This part carries two sampling probes up and down a rod, pulled by a belt. Datum: the guide plate's front face, in the probes' plane, at the belt clamp's mid-height.

- Probes: 1.6 mm, 19 and 37 forward. Each has a 6 mm sprung collar, fitted from the side, that needs 13 mm of height centred on the datum.
- Rod: 5 mm, 9 forward, 2 right. Two ball bushes, 10 x 15, with a 15 mm spacer between; the upper ends 9 above datum. A stop meets the part 39 below.
- A 3 mm pressed peg, 15 right and 3 down, runs in the plate's slot.
- Belt clamp: front face 10 forward; M3 screws 28.3 right, 6 up and down, with a 3.8 mm screw head between.
- Sensor flag: M2 screws on a face 4.5 right, 25.5 forward, 1 down and 5.5 up.
- Room: at the foot of the stroke the part's lowest 17 mm enter a 14 mm round recess about the rod, in the probe washer. Near the top the part passes over a motor screw's head, 14.5 right, that stands 1.65 out from the plate.
- Load: 18 N up at the front probe; belt 23.6 right, 5.5 forward.
- Keep it light. 100 a year.

The load and the belt are 39.4 mm apart in plan, so 18 N makes 709 N mm. Bushes with their middles 30 mm apart take it with 24 N each. To get that spacing without a tall block, the body is 18 mm high and a 12.8 mm round tail, 30 mm long, reaches down for the lower bush. Both bushes and the spacer lie in one 10.03 mm bore, bored in one go so that they line up, and are set in retaining compound.

Aluminium 6061 keeps it near 25 g, and at 100 a year it is milled from the solid.

A 9 mm wide nose carries the probes. Each collar sits in a window 7 x 13 mm, cut right through, with 1.6 mm corners for the cutter. That leaves 2.5 mm above and below; at 18 N these bridges see under 10 MPa. The probes float in 1.8 mm holes.

A 4 mm arm reaches out to the belt clamp, with a 4.2 mm hole for the screw head.

The model, in build123d:

```python
"""Slider. The origin is at the body's underside, 9 below the brief's datum; x runs right, y to the rear and z up."""

import math
from build123d import *

STRIP = 1
PITCH = {1.6: 0.35, 2: 0.4, 2.5: 0.45, 3: 0.5, 4: 0.7, 5: 0.8, 6: 1}
CLEAR = {1.6: 1.8, 2: 2.4, 2.5: 2.9, 3: 3.4, 4: 4.5}
LEAD_IN = 0.3
M2_TAP = 5
BELT_PITCH = 2
BELT_W = 6
BELT_LAND = 0.25
BELT_OFF = 5.5
TEETH = 20
PITCH_R = TEETH * BELT_PITCH / (2 * math.pi)
COMB_SCREWS = 12
COMB_SCREW_H = 4.4
COMB_FACE = PITCH_R - BELT_LAND  # from the belt's middle line to the comb's teeth
COMB_SCREW_OFF = round(COMB_FACE - COMB_SCREW_H, 1)
KEEPER_HEAD_HOLE = 4.2  # the head of the screw that closes the clamp pilots it in what it drives
Z_MOTOR_AT = (30, 53)
PEG_X = 15
PEG_Z = 6
PEG_D = 3
PEG_IN = 6
SLIDER_H = 18
SLIDER_W = 9
SLIDER_Y = (-42, -2.2)
BOSS_X, BELT_ARM_X, BELT_ARM_T, MILL_R = 18.5, 32, 4, 2.6
ROD_AT = (2, -9)
ROD_HOLE = 5.6
BUSH_SEAT = 10.03
BUSH_L = 15
BUSH_PITCH = 30
TAIL_D, TAIL_L = 12.8, 30  # the slider's tail holds the lower bush
PROBE_Y = (-37, -19)
PROBE_HOLE = 1.8
WINDOW_W, WINDOW_H, WINDOW_R = 7, 13, 1.6
Z_FLAG_Y = -25.5
Z_FLAG_SCREWS = (8, 14.5)
REAR = Rot(-90, 0, 0)
RIGHT = Rot(0, 90, 0)


def front(y):
    """The sketch plane (x, z) at y, facing the front."""
    return Plane.XZ.offset(-y)


def side(x):
    """The sketch plane (y, z) at x, facing right."""
    return Plane.YZ.offset(x)


def either(middle, pitch):
    return middle - pitch / 2, middle + pitch / 2


class Outline(BaseSketchObject):
    """A polygon that stays where its corners say, whichever way they run."""

    def __init__(self, *corners, mode=Mode.ADD):
        face = Face(Wire.make_polygon(corners))
        super().__init__(face if face.normal_at().Z > 0 else Face(Wire.make_polygon(corners[::-1])), mode=mode)


class Turned(BasePartObject):
    """A profile of (diameter, z) corners, turned about z."""

    def __init__(self, *corners, mode=Mode.ADD):
        super().__init__(Solid.revolve(Face(Wire.make_polygon([(d / 2, 0, z) for d, z in corners])), 360, Axis.Z), mode=mode)


class Tapped(Turned):
    """A tapped hole down -z, and the tap drill's hole beyond it."""

    def __init__(self, size, depth, drilled=None):
        core, drilled = size - PITCH[size], drilled or depth + 2 * PITCH[size]
        super().__init__((0, 0), (size, 0), (size, -depth), (core, -depth), (core, -drilled), (0, -drilled), mode=Mode.SUBTRACT)


Z_COMB_SCREWS = [(Z_MOTOR_AT[0] - COMB_SCREW_OFF, z) for z in either(SLIDER_H / 2, COMB_SCREWS)]
BELT_ARM_Y = -BELT_OFF - BELT_W / 2 - STRIP - 0.5  # the face that carries a keeper and its comb


def slider_outline():
    (left, right), (nose, back) = either(0, SLIDER_W), SLIDER_Y
    arm = BELT_ARM_Y - BELT_ARM_T
    with BuildSketch() as outline:
        Outline((left, back), (left, nose), (right, nose), (right, arm), (BELT_ARM_X, arm), (BELT_ARM_X, BELT_ARM_Y),
                (BOSS_X, BELT_ARM_Y), (BOSS_X, back))
        fillet(outline.vertices().filter_by(lambda v: (v.X, v.Y) in ((right, arm), (BOSS_X, BELT_ARM_Y))), MILL_R)
    return outline.sketch


with BuildPart() as slider:
    extrude(slider_outline(), amount=SLIDER_H)
    with BuildSketch():  # tail
        with Locations(ROD_AT):
            Circle(TAIL_D / 2)
    extrude(amount=-TAIL_L)
    with Locations((*ROD_AT, SLIDER_H)):  # seat of both LM5UU
        CounterBoreHole(ROD_HOLE / 2, BUSH_SEAT / 2, BUSH_PITCH + BUSH_L)
        CounterSinkHole(BUSH_SEAT / 2, BUSH_SEAT / 2 + LEAD_IN, BUSH_L, 90)
    with Locations(*[(0, y, SLIDER_H) for y in PROBE_Y]):
        Hole(PROBE_HOLE / 2)
    with BuildSketch(side(-SLIDER_W / 2)):  # each probe's collar and spring sit in a window
        with Locations(*[(y, SLIDER_H / 2) for y in PROBE_Y]):
            RectangleRounded(WINDOW_W, WINDOW_H, WINDOW_R)
    extrude(amount=SLIDER_W + WINDOW_R, mode=Mode.SUBTRACT)
    with Locations(*[Pos(SLIDER_W / 2, Z_FLAG_Y, z) * RIGHT for z in Z_FLAG_SCREWS]):
        Tapped(2, M2_TAP)
    with Locations(Pos(PEG_X, SLIDER_Y[1], PEG_Z) * REAR):
        Hole(PEG_D / 2, PEG_IN + 1)
    with BuildSketch(front(BELT_ARM_Y)):
        with Locations(*Z_COMB_SCREWS):
            Circle(CLEAR[3] / 2)
        with Locations((Z_COMB_SCREWS[0][0], SLIDER_H / 2)):
            Circle(KEEPER_HEAD_HOLE / 2)
    extrude(amount=BELT_ARM_T, mode=Mode.SUBTRACT)

result = slider.part
```
